A robot's laser scanner looks out through a slot that runs round its body. This part is the slot's visible floor, and it hides what crosses the slot behind the scanner.

Datum: the steel deck below, its top face and its centre; x left, y rearward, in mm.

- The slot's ceiling is 29 above the deck.
- Scanner: 50 square, at (0,-160), scanning 270 degrees. Only the quarter behind it is blind.
- To be hidden: six 18 mm pillars at (±30,-80), (±128,30) and (±58,136), and cables through 34 mm holes at (±52,100). Air rises through a 56 mm hole at (0,52).
- M3 threads in the deck: (±100,-68) and (±135,128).
- The outer covers leave a radius of 212, and 203.5 at the front.
- It must not throw the infrared beam back.
- It carries no load but is wiped with disinfectant.
- 300 a year.

The part is a wide, thin floor with one raised wall, seen from one side only. At 300 a year that suits vacuum forming over a single tool, in matt black ABS so that little of the beam returns. A router then trims the outline and cuts the openings.

The raised core follows the blind quarter. Its front walls run at 45 degrees, about 8 mm behind the edges of the scan, and it widens to enclose all six pillars. It rises the full 29 mm to the ceiling, so no gap shows. Its walls lean 8 degrees to leave the tool, and its corners are well rounded so that the sheet doesn't thin there.

The top of the core is open but for a narrow rim, which lets pillars, cables and air through. The floor has a 74 mm opening round the scanner and four 3.4 mm screw holes. Its edge lies at radius 211.5, with a flat at 202.5 in front, just inside the covers.

CAD program (CadQuery, mm):

```python
"""Lower liner. The black floor of the lidar slot; its raised core hides the spacers and cables that cross the slot."""

import math
import cadquery as cq

LIDAR_DECK_TOP = 245
TOP_DECK_Z = 276
BASE_R = 215
LINER_R, LINER_WALL, LINER_FRONT, LINER_HOLE = 211.5, 2.7, 202.5, 74
CEILING_T = 2
CORE_H = TOP_DECK_Z - CEILING_T - LIDAR_DECK_TOP
CORE_PLAN = ((32, -116), (160, 12), (160, 80), (75, 165))  # in the lidar's blind quarter
CORE_CORNER, CORE_DRAFT, CORE_RIM, FORM_R = 28, 8, 14, 3
LINER_SCREW_AT = ((100, -68), (135, 128))
LIDAR_Y = -160
CLEAR = {3: 3.4, 4: 4.5, 5: 5.5, 6: 6.6, 12: 13}  # ISO 273 clearance holes


def sin(angle):
    return math.sin(math.radians(angle))


def cos(angle):
    return math.cos(math.radians(angle))


def both(points):
    return [(side * x, y) for x, y in points for side in (1, -1)]


def core_plan(inset=0.0):
    points = [*CORE_PLAN, *[(-x, y) for x, y in reversed(CORE_PLAN)]]
    plan = cq.Wire.makePolygon([cq.Vector(x, y, 0) for x, y in points], close=True)
    plan = plan.fillet2D(CORE_CORNER, plan.Vertices())
    if inset:
        plan = plan.offset2D(-inset)[0]
    return cq.Sketch().face(plan)


def liner_form(inset=0.0):
    """All that lies under the lower liner's top face, or under its underside."""
    floor = LINER_WALL - inset
    core = (
        cq.Workplane("XY", origin=(0, 0, floor))
        .placeSketch(core_plan(inset * (1 - sin(CORE_DRAFT)) / cos(CORE_DRAFT)))
        .extrude(CORE_H - LINER_WALL, taper=CORE_DRAFT)
    )
    root = cq.selectors.BoxSelector((-BASE_R, -BASE_R, floor - 0.01), (BASE_R, BASE_R, floor + 0.01))
    return (
        cq.Workplane("XY", origin=(0, 0, floor - 10))
        .box(2 * BASE_R + 20, 2 * BASE_R + 20, 10, centered=(True, True, False))
        .union(core)
        .edges(root)
        .fillet(FORM_R + inset)
        .faces(">Z")
        .edges()
        .fillet(FORM_R + LINER_WALL - inset)
    )


def deck_outline(radius):
    """A disc with a flat in front, where the outer cover comes closer."""
    return (
        cq.Sketch()
        .circle(radius)
        .push([(0, -LINER_FRONT - radius / 2)])
        .rect(2 * radius, radius, mode="s")
        .reset()
    )


liner = (
    liner_form()
    .cut(liner_form(LINER_WALL))
    .intersect(cq.Workplane("XY").placeSketch(deck_outline(LINER_R)).extrude(2 * CORE_H, both=True))
    .cut(cq.Workplane("XY").placeSketch(core_plan(CORE_RIM)).extrude(CORE_H))
    .cut(cq.Workplane("XY").center(0, LIDAR_Y).circle(LINER_HOLE / 2).extrude(CORE_H))
    .cut(cq.Workplane("XY").pushPoints(both(LINER_SCREW_AT)).circle(CLEAR[3] / 2).extrude(CORE_H))
)

result = liner
```
